This small axle holds a nylon caster wheel in its fork under the nose of a mowing robot. Start from the outer face of the first leg: the legs are 2.28 mm thick and 30 mm apart, so the far leg's outer face is at 34.56 mm, and both have 6.2 mm holes. The wheel's hub is 29.4 mm long with a bore of 6.24 mm at its narrowest, and it must turn on the pin, while the pin itself must not turn in the thin steel legs. It carries up to 75 N in mud and wet grass and must not work its way out sideways. Annual quantity: 30,000.

One blow on stainless 304 wire makes the head, and rolling does the rest, so nothing is cut away. Stainless matters because a rusty pin would wear the nylon bore.

The shank is 6 mm. Even with all 75 N in the middle of the span, 75 × 32.3 / 4 = 606 N mm gives only 29 MPa.

Under the 10 mm head a knurled neck, 6.26 mm across and as long as the leg is thick, is pressed into the first leg's 6.2 mm hole. It stops the pin from turning, so wear stays in the wheel's long bore and not in the thin leg.

Past the far leg, with 0.3 mm to spare, a rolled groove of 5 mm takes a clip. Head and clip hold the pin endways even if the press fit loosens.

The model, in CadQuery:

```python
"""Caster pin."""

import cadquery as cq

FORK_T = 2.28
FORK_W = 30
FORK_PIN = 6
PIN_GROOVE = FORK_W + 2 * FORK_T + 0.3
PIN_NECK = FORK_PIN + 0.26
PIN_HEAD = (10, 2)

r, neck, (head, high) = FORK_PIN / 2, PIN_NECK / 2, PIN_HEAD
result = (
    cq.Workplane("XZ")  # the knurled neck is pressed into the fork
    .polyline([
        (0, -high), (head / 2 - 0.5, -high), (head / 2, 0.5 - high), (head / 2, 0),
        (neck, 0), (neck, FORK_T), (r, FORK_T + 0.3),
        (r, PIN_GROOVE), (2.5, PIN_GROOVE), (2.5, PIN_GROOVE + 0.75), (r, PIN_GROOVE + 0.75),
        (r, PIN_GROOVE + 2.5), (r - 0.5, PIN_GROOVE + 3), (0, PIN_GROOVE + 3),
    ])
    .close()
    .revolve(360, (0, 0, 0), (0, 1, 0))
)
```
